Design the fixed half of the hinge that lets a spraying drone's arm fold by 126° and lock straight. Take x outward along the arm from the hinge, y toward the hinge pin, z up. The inner arm, a 40 mm tube, ends at x = −14 and has M4 threads above and below at x = −56 and −26. A 6 mm pin stands upright at y = 28, and the outer arm's bushed lugs fill z = ±20.6 there. Straightened, the outer arm brings a 40 mm tube from x = 14 and a half shell on the pin's side, of 24 mm radius to x = 60 and 22.5 mm at x = 76. Its three thread ridges, 1.5 mm high, start at the bottom at x = 35, 40 and 45, and each rises half a turn to the top, 2.5 mm further out. A sleeve with a 5 mm thread and a 48.6 mm bore screws over it. A clip, 34 mm high, needs an M4 screw at (13, −31). Leads pass through the middle. The rotor lifts with 143 N at x = 437, outdoors among pesticides; 12,000 a year.

A socket, a fork, half a thread and two ears in one piece call for moulding at 12,000 a year; milled from solid, each would take several set-ups. Glass-filled nylon stands the chemicals and is stiff enough.

The outer arm brings one half shell, so this part supplies the other, on the side away from the pin, where the arm can swing clear. Its ridges complete the thread. Just past the collar the moment is 143 × 0.413 = 59 N m. Half a ring of 48 mm outside and 40.3 mm inside has 2,730 mm³, so 22 MPa even if it works alone.

Two cheeks hold the pin, 4.3 mm thick there. They only guide the fold, because the sleeve carries the flight load.

The socket grips 52 mm of the inner tube. It is moulded tight with draft, then bored to 40.06 mm, as a tapered seat would rock. Both cheeks are reamed in one pass, which keeps the pin upright.

The part in FreeCAD (millimetres):

```python
"""Knuckle."""

import math

import FreeCAD as App
import Part
from FreeCAD import Vector

PIVOT_OFF = 28
DRAFT = 0.6
SEAT_PLAY = 0.06
TUBE_D, TUBE_WALL = 40, 2
TUBE_R = TUBE_D / 2
STUB_TO = -14
SOCKET_FROM, SOCKET_R, SOCKET_BEAD_X = -66, 24.5, -45
KNUCKLE_SCREW_X, KNUCKLE_FLAT = (-56, -26), 25
CHEEK_X, CHEEK_Y, CHEEK_Z, FORK_X, FORK_Z = (-14, 21), 45, 25.3, -9.5, 20.45
COLLAR_X, COLLAR_Y, CHEEK_ROUND, TONGUE_ROUND = (4, 23.6), 10, 8, 10
TONGUE_R, TONGUE_TIP_R, TONGUE_FROM, TONGUE_CONE, TONGUE_TO, TONGUE_PLAY = 24, 22.5, 24, 60, 76, 0.15
LOCK_PITCH = 5
LOCK_TURNS = 3
LOCK_FROM = 35
LOCK_DEPTH = 1.5
LOCK_CREST = 1.2
LOCK_FLANK = 30
PIN_D = 6
PIN_L = 50
CLIP_AT = (13, -31)
CLIP_Z = 17
CLIP_EAR_T = 4
DOWN = Vector(0, 0, -1)


def tan(degrees):
    return math.tan(math.radians(degrees))


def outline(points):
    """A closed wire through points of (x, z) at y = 0."""
    corners = [Vector(x, 0, z) for x, z in points]
    return Part.makePolygon(corners + corners[:1])


def oblong(x0, x1, z0, z1):
    return outline([(x0, z0), (x1, z0), (x1, z1), (x0, z1)])


def drafted(x0, x1, z0, z1, to_y, taper=DRAFT):
    """A block from y = 0 to to_y that narrows by the taper on all four sides."""
    inset = abs(to_y) * tan(taper)
    end = oblong(x0 + inset, x1 - inset, z0 + inset, z1 - inset)
    end.translate(Vector(0, to_y, 0))
    return Part.makeLoft([oblong(x0, x1, z0, z1), end], True, True)


def barrel(profile, arc=360):
    """Revolves a profile of (x, radius) about the x axis, beginning on the side of +z."""
    return Part.Face(outline(profile)).revolve(Vector(0, 0, 0), Vector(1, 0, 0), arc)


def rod(at, along, d, length, end_d=None):
    if end_d:
        return Part.makeCone(d / 2, end_d / 2, length, Vector(*at), Vector(*along))
    return Part.makeCylinder(d / 2, length, Vector(*at), Vector(*along))


PIN_SEAT_Z = CHEEK_Z - (PIVOT_OFF - 5) * tan(DRAFT)
CLIP_SEAT_Z = CLIP_Z + CLIP_EAR_T + (CLIP_AT[1] + 4) * tan(DRAFT)
# holes are (at, along, d, depth)
KNUCKLE_SCREW_HOLES = [((x, 0, side * KNUCKLE_FLAT), (0, 0, -side), 4.2, 7) for side in (1, -1) for x in KNUCKLE_SCREW_X]
KNUCKLE_HOLES = [*KNUCKLE_SCREW_HOLES, *[((*CLIP_AT, side * (CLIP_SEAT_Z + 1)), (0, 0, -side), 4.2, CLIP_EAR_T + 2) for side in (1, -1)]]
PIVOT_HOLE = ((0, PIVOT_OFF, PIN_SEAT_Z), DOWN, PIN_D, PIN_L + 3)
ALONG_ARM = App.Rotation(Vector(0, 1, 0), 90)  # lays a piece's z along the arm


def coarse_thread(turns, crest_r, crest):
    """A stretch of the trapezoidal thread that the sleeve screws on, about z, starting on +x at z = 0."""
    depth = LOCK_DEPTH + 0.4
    foot = crest / 2 + depth * tan(LOCK_FLANK)
    path = Part.makeHelix(LOCK_PITCH, LOCK_PITCH * turns, crest_r)
    profile = outline([(crest_r - depth, -foot), (crest_r, -crest / 2), (crest_r, crest / 2), (crest_r - depth, foot)])
    return Part.Wire(path).makePipeShell([profile], True, True)


def half_thread(half):
    """The ridges on the outer arm's half shell (half 0) or on this part's (half 1): closed, they are one thread."""
    ridge = coarse_thread(0.5, TONGUE_R + LOCK_DEPTH, LOCK_CREST)
    turned = ALONG_ARM * App.Rotation(Vector(0, 0, 1), 180 * half)
    ridges = []
    for turn in range(LOCK_TURNS):
        place = App.Placement(Vector(LOCK_FROM + (turn + half / 2) * LOCK_PITCH, 0, 0), turned)
        ridges.append(ridge.transformed(place.toMatrix()))
    return ridges


def tube_bed(d, wall, open_to):
    """The trough for the arm's tube. Its end wall, through the given point, has draft toward the open side in y."""
    bed = rod((-20, 0, 0), (1, 0, 0), d, TONGUE_TO + 30)
    keep = Part.makeBox(3 * TUBE_D, 2 * TUBE_D, 2 * TUBE_D, Vector(0, -TUBE_D, -TUBE_D))
    keep.rotate(Vector(0, 0, 0), Vector(0, 0, 1), open_to * DRAFT)
    keep.translate(Vector(*wall))
    return bed.common(keep)


KNUCKLE_BED = (TUBE_D + 2 * TONGUE_PLAY, (FORK_X - 0.02, 0, 0), 1)


def tongue_corner():
    """Rounds off the two corners of the tongue's tip."""
    corner = Part.makeBox(TONGUE_ROUND + TUBE_D, TONGUE_ROUND - 1, 4 * TUBE_D,
                          Vector(TONGUE_TO - TONGUE_ROUND, 2 - TONGUE_ROUND, -2 * TUBE_D))
    return corner.cut(Part.makeCylinder(TONGUE_ROUND, 4 * TUBE_D + 2,
                                        Vector(TONGUE_TO - TONGUE_ROUND + 0.3, 0.1 - TONGUE_ROUND, -2 * TUBE_D - 1)))


finished = True

knuckle = barrel([(FORK_X - 1, 0), (FORK_X - 1, SOCKET_R), (COLLAR_X[1] - 1, SOCKET_R), (COLLAR_X[1], TONGUE_R), (TONGUE_CONE, TONGUE_R), (TONGUE_TO, TONGUE_TIP_R), (TONGUE_TO, 0)], arc=180)
knuckle = knuckle.cut(tongue_corner())
for ridge in half_thread(1):
    knuckle = knuckle.fuse(ridge).removeSplitter()

socket = barrel([(SOCKET_FROM, 0), (SOCKET_FROM, SOCKET_R), (SOCKET_FROM + 1, SOCKET_R + 1), (SOCKET_FROM + 3, SOCKET_R + 1), (SOCKET_FROM + 4, SOCKET_R), (SOCKET_BEAD_X - 1, SOCKET_R),
                 (SOCKET_BEAD_X, SOCKET_R + 0.7), (SOCKET_BEAD_X + 1, SOCKET_R), (FORK_X - 0.5, SOCKET_R), (FORK_X - 0.5, 0)])
knuckle = knuckle.fuse(socket).removeSplitter()
for at, along, d, depth in KNUCKLE_SCREW_HOLES:  # seats of the screws
    knuckle = knuckle.fuse(rod(at, along, 9, 2.5, 13)).removeSplitter()

cheek = drafted(*CHEEK_X, -CHEEK_Z, CHEEK_Z, CHEEK_Y)
cheek_ends = [e for e in cheek.Edges if e.CenterOfMass.y > CHEEK_Y - 0.01 and e.Length > CHEEK_X[1] - CHEEK_X[0]]
knuckle = knuckle.fuse(cheek.makeFillet(CHEEK_ROUND, cheek_ends)).removeSplitter()
knuckle = knuckle.cut(drafted(FORK_X, TONGUE_FROM + 2, -FORK_Z, FORK_Z, CHEEK_Y + 1, taper=-DRAFT))
knuckle = knuckle.fuse(drafted(*COLLAR_X, -CHEEK_Z, CHEEK_Z, -COLLAR_Y)).removeSplitter()
for low in (CLIP_Z - 0.2, -CLIP_Z - CLIP_EAR_T):  # ears for the arm clip
    ear = drafted(CLIP_AT[0] - 7, CLIP_AT[0] + 7, low, low + CLIP_EAR_T + 0.2, CLIP_AT[1] - 6)
    knuckle = knuckle.fuse(ear).removeSplitter()

mouth, floor = (TUBE_R + SEAT_PLAY / 2,) * 2 if finished else (TUBE_R - 0.2, TUBE_R - 0.75)
knuckle = knuckle.cut(barrel([(SOCKET_FROM, 0), (SOCKET_FROM, TUBE_R + 0.8), (SOCKET_FROM + TUBE_R + 0.8 - mouth, mouth), (STUB_TO, floor), (STUB_TO, TUBE_R - TUBE_WALL),
                              (FORK_X + 1, TUBE_R - TUBE_WALL - 0.15), (FORK_X + 1, 0)]))
knuckle = knuckle.cut(tube_bed(*KNUCKLE_BED))
for hole in KNUCKLE_HOLES:
    knuckle = knuckle.cut(rod(*hole))
if finished:
    knuckle = knuckle.cut(rod(*PIVOT_HOLE))

result = knuckle.removeSplitter()
Part.show(result)
```
